A sliding door leaf hangs outside a laser cabin's wall, and light must not escape through the gap behind its trailing edge. Design the leaf's half of a light trap.

Datum: the leaf's trailing end face, 40 mm wide, and its midline; "in" means towards the wall. With the leaf shut, a fixed 2 mm baffle stands 31 to 33 mm in. It starts at the door jamb, 94 mm ahead of the end face, and ends 16 mm ahead of it. The wall's screw heads begin 45 mm in. Your part must enter the space between them as the leaf closes, and touch nothing over the whole travel.

The leaf runs from 20 to 3,490 mm above the floor, over a 4 mm sill. M5 threads are available along the midline. Pieces should be under 2 m long for handling. Each cabin has two leaves.

Only a hook can reach behind the fixed baffle, so this is an angle: one leg on the leaf's end face, the other turned back towards the jamb. I cut it from 2 mm DC01 sheet and bend it once, with a 3 mm inner radius.

The space is 12 mm wide. The bend lies 40 mm from the midline, which puts the hooked leg 38 to 40 mm in: 5 mm from the baffle and 5 mm from the screw heads. That leg is 80 mm long. With the leaf shut it laps 62 mm behind the baffle and stops 16 mm short of the jamb.

The foot is 58 mm wide and ends 2 mm inside the leaf's outer edge. Two lengths of 1,740 mm cover the height from 6 mm above the floor, just over the sill. Each has four 6.6 mm holes at 540 mm pitch; the extra play for M5 takes up the error of a welded frame.

The model, in CadQuery:

```python
"""Tail strip, lying on its foot with its length along y. The leaf's end face is at z = 2 and its midline at x = 40; the wall lies toward -x, the jamb toward +z."""

import cadquery as cq

PANEL_HOLE = 6.6  # for M5, with play for a welded frame
FRAME_FACE = 40
SHEET_T = 2
STRIP_L = 1740
STRIP_PITCH = 540
BAFFLE_LAP = 80
TAIL_BACK = 40


def folded(width, t, foot, rise):
    """Sheet bent up at x = 0, inner radius 1.5 t."""
    r = 1.5 * t
    return (
        cq.Workplane("XZ")
        .moveTo(0, rise)
        .lineTo(0, r + t)
        .tangentArcPoint((r + t, 0), relative=False)
        .lineTo(foot, 0)
        .lineTo(foot, t)
        .lineTo(r + t, t)
        .tangentArcPoint((t, r + t), relative=False)
        .lineTo(t, rise)
        .close()
        .extrude(width / 2, both=True)
    )


def strip_screws(from_bend):
    return [(from_bend, k * STRIP_PITCH) for k in (-1.5, -0.5, 0.5, 1.5)]


length = STRIP_L
foot = TAIL_BACK + FRAME_FACE / 2 - 2
rise = BAFFLE_LAP
screws = strip_screws(TAIL_BACK)

holes = cq.Workplane("XY").pushPoints(screws).circle(PANEL_HOLE / 2).extrude(SHEET_T)

result = folded(length, SHEET_T, foot, rise).cut(holes)
```
